Please design the right half of a walking toy's body, 200,000 a year. Datum in mm: x back from the nose, y up from the floor, z out from the centre plane, where the left half meets it.

Turning in it: a Ø12 crank drum at (137, 58) with a Ø13.2 collar inside, up to z 19.4, and a Ø11.3 shoulder hub at (95.5, 61). Legs start at z 26.5; the hind one is hollow to z 27.6 round (137, 43). A held leg puts 31 N on the crank.

Plugged in from outside: a barbed 3 x 4 peg at (137, 43), catching at z 22.5; pegs for Ø3 holes at (131, 72), (90.5, 69.5) and (118, 51); a tail tongue 5.4 high at y 62.25, through the rear wall at x 152.

Held inside: a board 37 x 23 x 1 at y 81.5, from x 97; a Ø20 speaker at (85.4, 56), facing forward; a motor boss, Ø10, at (109.5, 68.5), ending at z 18.7; a gear case whose face lies 3 beyond the centre plane; a cell box 51.3 long and 35.2 wide, centred on x 118, from y 35.6 to 47, with an ear 6.4 wide behind it, to x 150, whose loose-topped pocket holds the door's nut, up to y 40.5.

Passing through the walls at the joint: the head's neck, 12 wide from y 70 to 80, at the front wall, x 83.5; the cell door, 48.7 x 31.8, centred on x 118 in the belly, with an ear 6.2 wide, to x 150, for its screw at x 146.9; a switch lever 1.5 square in the top, moving 1 each way from x 111.5.

Most features here point across the body, so the shell is injection moulded in ABS and drawn that way, with 1.8 mm walls. The bearings, sockets and peg holes then need no slides. Only the three sound slots, 1.2 mm wide in the chest, run forward and need one.

The shoulder bearing stands out from the flank to z 26.2 and is about 7.5 mm long, because a leg hangs outside it. The crank's bearing is shorter, about 3.3 mm, with a counterbore for the collar. At 31 N on 12 x 3.3 mm it carries about 0.8 MPa. Both have 0.15 mm of play.

Four bosses take tapping screws from the left. Their tips stand 0.8 mm past the joint to enter the other half. A Ø3 post reaches across the joint to within 0.05 mm of the gear case and keeps it seated, while a ring holds the motor's boss. Ribs with lead-ins guide the board as the halves close.

The model, in build123d:

```python
"""Core right. Drawn with Z outward, then mirrored at the end, so that the finished half lies at negative Z."""

import math
from functools import cache
from build123d import *

WALL = 1.8
DRAFT = 1.0
SHUT_OFF = 3  # degrees: where a mould's core passes through a wall and shuts on the cavity
PLAY = 0.3  # running fits between mouldings, on the diameter
JOURNAL_PLAY = 0.15
PEG_D = 3.0
CRANK = (137, 58)
GUIDE = (137, 43)  # the fixed pin on which each hind leg slides and rocks
SHOULDER = (95.5, 61)
DRUM_D = 12
ROCKER_D = 11.3
CRANK_FLANGE_D = 13.2
CRANK_FLANGE_Z = 19.4
BEARING_D = 14.6
LEG_Z = 26.5  # inner face of all four legs
SLOT_FLOOR = (27.6, 29.1)
GUIDE_PEG, GUIDE_KEY, GUIDE_CATCH = (1.5, 2), 1, 22.5  # half the split peg's width and height, half the width of its narrow upper prong, and the ledge for its barbs
MOTOR_AT = (109.5, 68.5)
CASE_FLOOR = (3, 4.5)
CASE_SCREWS = [(126, 76.2), (121, 54.5), (97, 74)]
CORE_Z, CORE_X, CORE_Y = 20.5, (83.5, 152), (33.5, 88.5)
CHEST_X, CHEST_R, CHEST_Y = 90.3, 14.5, (41.5, 67.5)
CORE_SCREWS = [(89, 83.5), (88.3, 40.4), (147.4, 76.5), (147.6, 47)]
WELL_D, WELL_FLOOR, BOSS_D, PILOT_D, SCREW_HOLE_D = 4.8, 2.5, 4.6, 1.7, 2.6
TIP_H, TIP_PLAY, TIP_FLOAT = 0.8, 0.1, 0.5  # the tips of a right shell's bosses in the left shell: where they locate it, and where they leave room for its shrinkage
ARMOUR_PEGS = [(131, 72), (90.5, 69.5), (118, 51)]
NECK_Y, NECK_Z = (70, 80), 6
TAIL_SOCKET_Y, TAIL_SOCKET_Z, TAIL_KEY_Z, TAIL_SOCKET_X = (59.5, 65), 3, 2.3, (149, 161)  # its upper half is narrower, as a key
SPEAKER_X, SPEAKER_Y, SPEAKER_D, SPEAKER_T = 85.4, 56, 20, 2.8
GRILLE = [(2.5, 50), (5.2, 51.5), (7.9, 53.5)]  # each slot's Z and its lower end
BOARD_X, BOARD_Y, BOARD_W, BOARD_T = (97, 134), 81.5, 23, 1.0
SWITCH_X = 111.5
BAY_X, BAY_LENGTH, BAY_HALF, BAY_Y, BAY_WALL = 118, 48.7, 16.3, (35.6, 45.8), 1.2
EAR_Y = (36.7, 38.9)
NUT_H = 1.6
DOOR_HALF = 16
DOOR_SCREW_X = 146.9


def polar(r, degrees, about=(0, 0)):
    return about[0] + r * math.cos(math.radians(degrees)), about[1] + r * math.sin(math.radians(degrees))


def bearing_of(a, b):
    return math.degrees(math.atan2(b[1] - a[1], b[0] - a[0]))


def lean(depth, draft=DRAFT):
    return abs(depth) * math.tan(math.radians(draft))


def outline(points, inset=0.0, z=0.0):
    """A closed outline through corners (x, y) or (x, y, radius), moved in by inset, at the height z."""
    corners = [Vector(p[0], p[1], z) for p in points]
    n = len(corners)
    hand = math.copysign(1, sum(corners[k - 1].cross(corners[k]).Z for k in range(n)))
    ways = [(corners[(k + 1) % n] - corners[k]).normalized() for k in range(n)]
    inward = [Vector(-w.Y, w.X) * hand for w in ways]
    corners = [c + (inward[k - 1] + inward[k]) * (inset / (1 + inward[k - 1].dot(inward[k]))) for k, c in enumerate(corners)]
    turns = [math.atan2(ways[k - 1].cross(ways[k]).Z, ways[k - 1].dot(ways[k])) for k in range(n)]
    radii = [max(p[2] - inset * hand * math.copysign(1, t), 0.2) if len(p) > 2 else 0 for p, t in zip(points, turns)]
    legs = [r * math.tan(abs(t) / 2) for r, t in zip(radii, turns)]
    fits = [min(1, 0.96 * (corners[(k + 1) % n] - corners[k]).length / (legs[k] + legs[(k + 1) % n] + 1e-9)) for k in range(n)]
    legs = [leg * min(fits[k - 1], fits[k]) for k, leg in enumerate(legs)]
    edges = []
    for k, c in enumerate(corners):
        if legs[k]:
            edges.append(Edge.make_tangent_arc(c - ways[k - 1] * legs[k], ways[k - 1], c + ways[k] * legs[k]))
        edges.append(Edge.make_line(c + ways[k] * legs[k], corners[(k + 1) % n] - ways[k] * legs[(k + 1) % n]))
    return Wire(edges)


def plate(points, z0, z1, inset=0.0):
    return Solid.extrude(Face(outline(points, inset, z0)), (0, 0, z1 - z0))


def drafted(points, z0, z1, inset=0.0, edge=0.0, draft=DRAFT):
    """The outline at z0, narrowing toward z1 by the draft; edge bevels the far rim."""
    top, way = inset + lean(z1 - z0, draft), math.copysign(1, z1 - z0)
    levels = [(inset, z0), (top, z1 - way * edge), (top + edge, z1)] if edge else [(inset, z0), (top, z1)]
    return Solid.make_loft([outline(points, *level) for level in levels], ruled=True)


def notch(points, top):
    """An opening in a half shell's rim, of that outline at its top. It widens toward the parting, so that the mould shuts on a slope."""
    return drafted(points, top, -1, draft=-SHUT_OFF)


def box_outline(x0, x1, y0, y1, r=0):
    return [(x, y, r) if r else (x, y) for x, y in ((x0, y0), (x1, y0), (x1, y1), (x0, y1))]


def bar_outline(a, b, width, r=None):
    """A bar from a to b with round ends, or with corners of radius r."""
    way, half = bearing_of(a, b), width / 2
    return [(*polar(half * math.sqrt(2), way + turn, end), r or half) for end, turn in ((a, 135), (a, 225), (b, -45), (b, 45))]


def slot_outline(at, toward, width, travel):
    """A short slot that points toward another place."""
    return bar_outline(*[polar(s * travel / 2, bearing_of(at, toward), at) for s in (-1, 1)], width)


def moved(points, by):
    return [(x + by[0], y + by[1], *rest) for x, y, *rest in points]


def block(x0, x1, y0, y1, z0, z1):
    return Solid.make_box(x1 - x0, y1 - y0, z1 - z0, Plane((x0, y0, z0)))


def turned(profile, at=(0, 0), angle=360):
    """A solid of revolution about Z through corners (r, z) or (r, z, radius)."""
    return Pos(*at) * Solid.revolve(Plane.XZ * Face(outline(profile)), angle, Axis.Z)


def peg(at, d, z0, z1, draft=0.0, tip=0.0):
    """A round peg of diameter d at z0 that narrows toward z1 by the draft; tip is its lead-in."""
    r, way = d / 2 - lean(z1 - z0, draft), math.copysign(1, z1 - z0)
    end = [(r, z1 - way * tip), (r - tip, z1)] if tip else [(r, z1)]
    return turned([(0, z0), (d / 2, z0), *end, (0, z1)], at)


def ring(at, inner, outer, z0, z1):
    return turned(box_outline(inner / 2, outer / 2, z0, z1), at)


def faceted(facets, radius, wall=0.0):
    """The body behind flat facets (point, outward normal), its edges rounded; with wall, the room inside it."""
    body, depth = block(-300, 300, -300, 300, -300, 300), max(radius, wall)
    for point, normal in facets:
        normal = Vector(normal).normalized()
        body = body.split(Plane(Vector(point) - normal * depth, z_dir=normal), Keep.BOTTOM)
    return body.offset_3d([], radius - wall, kind=Kind.ARC) if radius > wall else body


def far_side(z=0.0):
    """All that lies behind the plane Z = z."""
    return block(-300, 300, -300, 300, z - 100, z)


CORE = [((0, CORE_Y[1], 0), (0, 1, 0.03)), ((0, 79.3, CORE_Z), (0, 1, 0.85)), ((0, 0, CORE_Z), (0, 0, 1)), ((0, CORE_Y[0], 0), (0, -1, 0.018)), ((CORE_X[0], 0, 0), (-1, 0, 0.02)),
        ((83.8, 0, 16), (-1, 0, 0.9)), ((CORE_X[1], 0, 0), (1, 0, 0.02)), ((144, CORE_Y[1], 0), (1, 1, 0.03)), ((146, 0, CORE_Z), (1, 0, 0.9)), ((141, 79.3, CORE_Z), (0.6, 1, 1.3)), ((0, 0, -8), (0, 0, -1))]
FLANK = CORE_Z - WALL  # inner face of the flank
BAY_ENDS = (BAY_X - BAY_LENGTH / 2, BAY_X + BAY_LENGTH / 2)
BAY_TOP = BAY_Y[1] + BAY_WALL
LID_PEGS = [CASE_SCREWS[0], CASE_SCREWS[2]]
CASE_POST = (131, 76)


def chest(wall=0.0):
    r, (y0, y1) = CHEST_R - wall, CHEST_Y
    return upright([(0, y0 + wall), (r, y0 + wall + 0.4, 9 - wall), (r, y1 - wall - 0.4, 2 - wall / 2), (0, y1 - wall)], CHEST_X) & block(60, 88 + wall, 0, 100, -20, 20)


def grille_slots():
    """Sound slots in the chest, along X."""
    return [Plane.YZ * plate(box_outline(low, 64, z - 0.6, z + 0.6, 0.5), 60, 82.2) for z, low in GRILLE]


def screw_wells(places, top):
    return [turned([(0, -2), (SCREW_HOLE_D / 2, -2), (SCREW_HOLE_D / 2, WELL_FLOOR), (WELL_D / 2, WELL_FLOOR), (WELL_D / 2 + lean(top, 0.6), top + 3), (0, top + 3)], at) for at in places]


def screw_bosses(places, top, wells):
    """Round the wells of a left shell; or the right shell's bosses, with their pilot holes."""
    if wells:
        return [peg(at, 7, -1, top, draft=-0.6) for at in places]
    return [turned([(PILOT_D / 2 + 0.1, -1), (BOSS_D / 2, -1), (BOSS_D / 2 + lean(top, 0.6), top), (0, top), (0, top - 5), (PILOT_D / 2 - 0.1, top - 5)], at) for at in places]


def boss_tips(places):
    return [turned([(PILOT_D / 2 + 0.08, 0.1), (BOSS_D / 2, 0.1), (BOSS_D / 2, 0.3 - TIP_H), (BOSS_D / 2 - 0.3, -TIP_H), (PILOT_D / 2 + 0.3, -TIP_H), (PILOT_D / 2 + 0.09, 0.3 - TIP_H)], at) for at in places]


def tip_recess(at, play=TIP_PLAY):
    return peg(at, BOSS_D + play, -1, TIP_H)


def core_tip_recesses():
    """The tip beside the cranks locates the shells, the one across from it turns them into line in a slot, and the other two stand free."""
    far, *free, near = CORE_SCREWS
    return [tip_recess(near), plate(slot_outline(far, near, BOSS_D + TIP_PLAY, TIP_FLOAT - TIP_PLAY), -1, TIP_H), *[tip_recess(at, TIP_FLOAT) for at in free]]


def rib(x0, x1, y0, y1, z, top):
    """A rib of that size at its tip z, which thickens toward the wall."""
    return drafted(box_outline(x0, x1, y0, y1), z, top, draft=-0.6)


def guide_socket():
    """Narrower above, so that the guide pin goes in with its long tab down only."""
    (x, y), w, h, key = GUIDE, GUIDE_PEG[0] + 0.05, GUIDE_PEG[1] + 0.05, GUIDE_KEY + 0.05
    return [(x - w, y - h), (x + w, y - h), (x + w, y), (x + key, y), (x + key, y + h), (x - key, y + h), (x - key, y), (x - w, y)]


def board_slot(ends, y, width):
    """With a lead-in at the tips of its ribs."""
    slot = box_outline(ends[0] - 0.1, ends[1] + 0.1, y - 0.05, y + BOARD_T + 0.05)
    return Solid.make_loft([outline(slot, inset, width / 2 + z) for inset, z in ((-0.4, -1.6), (0, -0.9), (0, 0.1))], ruled=True)


def boss_ties(left):
    """Webs from the core's screw bosses to the walls beside them."""
    w, (front, rear) = 2.4 if left else 1.5, CORE_X
    (x0, y0), (x1, y1), (x2, y2), (x3, y3) = CORE_SCREWS
    webs = [(front, x0 + w, y0 - w, CORE_Y[1]), (front, x1, y1 - w, y1 + w), (x2, rear, y2 - w, y2 + (6 if left else w)), (x3, rear, y3 - w, y3 + w)]
    return [rib(*web, -1, CORE_Z) - peg(at, 2 * w + 1, -2, CORE_Z + 1) for web, at in zip(webs, CORE_SCREWS)]


def core_notches():
    """For the neck, the cell door and that door's ear."""
    top, belly = DOOR_HALF + 0.15, (CORE_Y[0] - 0.5, 35.9)
    half = BAY_LENGTH / 2 + 0.3 - lean(top, SHUT_OFF)
    return [notch(box_outline(CORE_X[0] - 0.5, 86, *NECK_Y), NECK_Z + 0.1), notch(box_outline(BAY_X - half, BAY_X + half, *belly), top), notch(box_outline(140, DOOR_SCREW_X + 3.25, *belly), 3.3)]


@cache
def core_skin(left):
    with BuildPart() as skin:
        add([faceted(CORE, 2), chest()])
        # Spine, ribs on the shoulder and the belly, and the socket under the chest
        add([drafted([(94, 87), (94, 89.7, 0.5), (128, 89.5, 0.5), (128, 87)], -1, 3.6, edge=0.4), drafted(box_outline(126.5, 141.5, 86, 89.2, 0.8), -1, 6.4, edge=0.5)])
        add([drafted(box_outline(x, x + 1.5, 74, 80.2), 17, CORE_Z + 0.18, edge=0.15) for x in (96.6, 99.4, 102.2)])
        add([plate(box_outline(x, x + 2.4, 37.6, 47.6), CORE_Z - 0.4, CORE_Z + 1) for x in range(98, 132, 4)], mode=Mode.SUBTRACT)
        add(symmetric([(80.4, 35, 0.5), (80.4, 40.6, 0.5), (85, 42), (85, 34)], 4.6, edge=1.4)[0])
        # Bearings for the rocker and the crank, socket for the hind leg's guide pin, and the tail's socket
        add([peg(at, BEARING_D, CORE_Z - 1, top, draft=DRAFT, tip=0.2) for at, top in ((SHOULDER, LEG_Z - 0.3), (CRANK, CORE_Z + 2.4))])
        add(peg(GUIDE, 9.4, CORE_Z - 1, SLOT_FLOOR[0] - 0.3, draft=DRAFT))
        add(Solid.make_loft([outline(guide_socket(), inset, z) for inset, z in ((0, GUIDE_CATCH), (-0.045, SLOT_FLOOR[0] - 0.6), (-0.35, SLOT_FLOOR[0] - 0.25))], ruled=True), mode=Mode.SUBTRACT)
        add(drafted(box_outline(150, TAIL_SOCKET_X[1], TAIL_SOCKET_Y[0] - 1.6, TAIL_SOCKET_Y[1] + 1.6), -1, TAIL_SOCKET_Z + 1.6))
        add(far_side(), mode=Mode.SUBTRACT)
        if left:
            add(screw_wells(CORE_SCREWS, CORE_Z), mode=Mode.SUBTRACT)
    return skin.part


@cache
def core_room(left):
    """The inside of a core shell, with its openings."""
    with BuildPart() as room:
        add([faceted(CORE, 2, WALL), chest(WALL)])
        # Slots for the board, the speaker and the cell box
        for x in (BOARD_X[0] + 1, BOARD_X[1] - 5):
            add(rib(x, x + 4, BOARD_Y - 1.3, BOARD_Y + BOARD_T + 1.3, BOARD_W / 2 - 1.5, CORE_Z), mode=Mode.SUBTRACT)
        add(board_slot(BOARD_X, BOARD_Y, BOARD_W))
        for x in (BOARD_X[0] - 1.4, BOARD_X[1] + 0.2):
            add(rib(x, x + 1.2, BOARD_Y - 0.4, BOARD_Y + BOARD_T + 0.4, BOARD_W / 2 - 1.5, CORE_Z), mode=Mode.SUBTRACT)
        for x, top in ((SPEAKER_X - 1.4, 7.6), (SPEAKER_X + SPEAKER_T + 0.2, 0)):
            add(rib(x, x + 1.2, SPEAKER_Y - 7.6, SPEAKER_Y + top, 7.2, CORE_Z), mode=Mode.SUBTRACT)
        for y, depth in ((-7, SPEAKER_T + 0.5), (7, SPEAKER_T - 0.6)):
            add(rib(SPEAKER_X - 0.5, SPEAKER_X + depth, SPEAKER_Y + y - 0.55, SPEAKER_Y + y + 0.55, 6.6, CORE_Z) - Plane.YZ * peg((SPEAKER_Y, 0), SPEAKER_D + 0.2, 80, 95), mode=Mode.SUBTRACT)
        x0, x1 = BAY_ENDS[0] - BAY_WALL - 0.15, BAY_ENDS[1] + BAY_WALL + 0.15
        add([rib(104, 124, BAY_TOP + 0.1, BAY_TOP + 1.3, 14.4, CORE_Z), rib(x0 - 1.3, x0 - 0.1, 45, 47.6, 14, CORE_Z), rib(x1 + 0.1, x1 + 1.3, 35, 42, 14, CORE_Z)], mode=Mode.SUBTRACT)
        add([rib(x, x + 1.2, 35, 46, BAY_HALF + BAY_WALL + 0.15, CORE_Z) for x in (100, 128)], mode=Mode.SUBTRACT)
        # Rib over the door's nut, which keeps it in its pocket
        add(rib(x1 + 0.8, DOOR_SCREW_X + 1.5, EAR_Y[1] + NUT_H + 0.15, EAR_Y[1] + NUT_H + 1.35, 1.3, CORE_Z), mode=Mode.SUBTRACT)
        add(screw_bosses(CORE_SCREWS, CORE_Z, left) + boss_ties(left), mode=Mode.SUBTRACT)
        if left:
            add([peg(at, PEG_D + 0.1, FLANK - 1, CORE_Z + 1) for at in LID_PEGS] + core_tip_recesses())
        else:
            add([ring(MOTOR_AT, 10.2, 12.6, FLANK - 1.6, CORE_Z), peg(CASE_POST, 3, -1, CORE_Z, draft=-0.6)], mode=Mode.SUBTRACT)
            add(turned([(0, FLANK - 1.7), (5.55, FLANK - 1.7), (5.1, FLANK - 1.1), (5.1, FLANK + 0.5), (0, FLANK + 0.5)], MOTOR_AT))
        # Openings: crank, shoulder, armour pegs, guide pin, neck, cell door, switch, tail, and the blind socket under the chest
        add([peg(at, d + JOURNAL_PLAY, FLANK - 0.2, LEG_Z, draft=0.6) for at, d in ((CRANK, DRUM_D), (SHOULDER, ROCKER_D))])
        add(peg(CRANK, CRANK_FLANGE_D + PLAY, FLANK - 1, CRANK_FLANGE_Z + 0.15))
        add([peg(at, PEG_D, FLANK - 1, CORE_Z + 1) for at in ARMOUR_PEGS])
        add(drafted(moved(box_outline(-GUIDE_PEG[0], GUIDE_PEG[0], -GUIDE_PEG[1] - 0.7, GUIDE_PEG[1] + 0.7), GUIDE), FLANK - 0.5, GUIDE_CATCH, inset=-0.25))
        add(core_notches())
        add(plate(box_outline(SWITCH_X - 2.1, SWITCH_X + 2.1, 85, 91), -1, 1))
        add([plate(box_outline(TAIL_SOCKET_X[0], TAIL_SOCKET_X[1] + 1, TAIL_SOCKET_Y[0], top), -1, z) for top, z in ((sum(TAIL_SOCKET_Y) / 2 + 0.1, TAIL_SOCKET_Z), (TAIL_SOCKET_Y[1], TAIL_KEY_Z))])
        add(plate(box_outline(79, 83.4, 36.4, 39.4), -1, 2.6))
    return room.part


def symmetric(points, half, edge=0.0, draft=DRAFT):
    """A side outline that is drafted both ways from the centre plane."""
    return [drafted(points, 0, s * half, edge=edge, draft=draft) for s in (1, -1)]


def upright(profile, x=0):
    """A solid of revolution about Y, which points up."""
    return Pos(x, 0) * Rot(-90, 0, 0) * turned(profile)


with BuildPart() as shell:
    add(core_skin(False))
    add([core_room(False), *grille_slots()], mode=Mode.SUBTRACT)
    add(boss_tips(CORE_SCREWS))
    add(peg(CASE_POST, 3, 0.1, -CASE_FLOOR[0] + 0.05))
    mirror(about=Plane.XY, mode=Mode.REPLACE)

result = shell.part
```
